A clear fume enclosure has one service hole in each side wall, where hoses and cords come in from the bench. We need something to close that hole round whatever passes through it.

- The hole is 74 mm across, in an 8 mm thick acrylic wall.
- It must pass cords and hoses up to 12 mm, and plugs or fittings up to 45 mm across.
- With nothing in it, it should leave only small gaps. The enclosure is under slight suction, so a little inward leakage is harmless.
- It goes in and comes out by hand, from outside, without tools or glue, and must not crack the acrylic.
- Room air is 15 to 40 °C, with some solvent vapour inside.
- 4,000 a year.

The cover has to stretch into a brittle wall and still give way to a plug, so it is one soft piece, injection moulded in TPE.

An 84 mm flange lies on the outside of the wall. A sleeve with a 2 mm wall passes through the 74 mm hole, and a bead 0.7 mm proud all round snaps out behind the 8 mm sheet. The bead has a sloping nose so that it can be pushed in, and being soft it also strips out of the mould's cavity without slides.

The membrane is 2 mm thick and sits at the inner end of the sleeve. Four slits, 60 mm long and 1.2 mm wide, cross at a 6 mm centre hole and make eight flaps. Folded back, they open about 55 mm, enough for a 45 mm plug. Round a thin cord they close again, and the narrow slits keep the leak small.

CAD program (CadQuery, mm):

```python
"""Port cover. A slit membrane that lets hoses and cords through; its bead snaps behind the panel."""

import cadquery as cq

PANEL = 8
PORT_HOLE = 74
PORT_D = 84

r, skin = PORT_HOLE / 2, 2
section = (
    cq.Sketch()
    .polygon([
        (0, -PANEL - 2.5), (r - 0.5, -PANEL - 2.5), (r + 0.7, -PANEL - 0.8), (r + 0.7, -PANEL), (r, -PANEL), (r, 0), (PORT_D / 2, 0),
        (PORT_D / 2 - 0.3, 2.5), (r - skin + 0.2, 2.5), (r - skin, -PANEL - 0.5), (0, -PANEL - 0.5), (0, -PANEL - 2.5),
    ])
    .vertices(">Y")
    .fillet(1.2)
)
cover = cq.Workplane("XZ").placeSketch(section).revolve(360, (0, 0, 0), (0, 1, 0))

cover = cover.cut(cq.Workplane("XY").circle(3).extrude(-2 * PANEL))
for angle in range(0, 180, 45):
    cover = cover.cut(cq.Workplane("XY").slot2D(PORT_HOLE - 14, 1.2, angle).extrude(-2 * PANEL))

result = cover
```
